There's an opening in a tractor's side skin, through which a pump for exhaust fluid is serviced. Please design its cover. It lies on the outside of the flat skin, which leans slightly.

Datum is the opening's lower inboard corner, with sizes outboard and up along the skin. The other corners are at (16, 101), (326, 101) and (326, 43). The skin has M5 nuts at (−28, 51) and (360, 80). Stay between −80 and 400 outboard, where the flat skin is free. Stay below 127 up, where a lamp's frame begins, and above the skin's lower edge, which runs from (−80, −46) to (400, 18).

It must keep out spray and crop dust as far as a plain cover can, and come off with one small tool. There's no load but wind and the odd knock. Ten a year, painted like the skin.

A flat plate is enough, because skin and opening are flat. It is laser-cut from 2.3 mm DC01, which is stiff enough over the 389 between its two screws and takes the same paint as the skin.

The plate follows the opening's slanted shape instead of being a rectangle. It laps the opening by about 17 to 19 at top and bottom, and by about 60 or more at the ends, where the screws need room. Overall it is some 463 long and 148 high, and its corners have a radius of 4 so that they don't catch a sleeve.

Two 5.5 mm holes meet the M5 nuts. The slanted lower edge shows which way up the plate goes. There is no seal and no hinge: the lap sheds spray, and the flap comes off whole.

The model, in CadQuery:

```python
"""Service flap, drawn flat with its inner face on z = 0.
The opening's lower inboard corner is at (-177.3, 58.5); outboard is -x and up is +y.
The skin's corners are those of the tractor's left side, and flip mirrors the flap to the right."""

import cadquery as cq

T2 = 2.28
CLEAR = 5.5  # M5 screws
WAIST_NOSE, WAIST_FRONT = (822, -1381, 1013), (1303, -1025, 1090)
EAVES_NOSE = (900, -1177, 1540)
FLAP = [(905, 1186), (1262, 1186), (1277, 1104), (905, 1042)]
UP = (0, 0, 1)

flip = -1

# The skin's facet, facing outwards, with its x axis level
nose = cq.Vector(*WAIST_NOSE)
normal = (cq.Vector(*WAIST_FRONT) - nose).cross(cq.Vector(*EAVES_NOSE) - nose).normalized()
facet = cq.Plane(origin=WAIST_NOSE, xDir=cq.Vector(*UP).cross(normal), normal=normal)


def on_band(x, z):
    """The point on the facet with the given x and z."""
    y = nose.y - (normal.x * (x - nose.x) + normal.z * (z - nose.z)) / normal.y
    return cq.Vector(x, y, z)


def flat(points):
    """Points (x, z) on the facet, laid flat."""
    local = [facet.toLocalCoords(on_band(x, z)) for x, z in points]
    return [(flip * p.x, p.y) for p in local]


screws = [(930, 1120), (1245, 1148)]

result = (
    cq.Workplane("XY")
    .polyline(flat(FLAP))
    .close()
    .extrude(T2)
    .edges("|Z")
    .fillet(4)
    .faces(">Z")
    .workplane(origin=(0, 0, T2))
    .pushPoints(flat(screws))
    .hole(CLEAR)
)
```
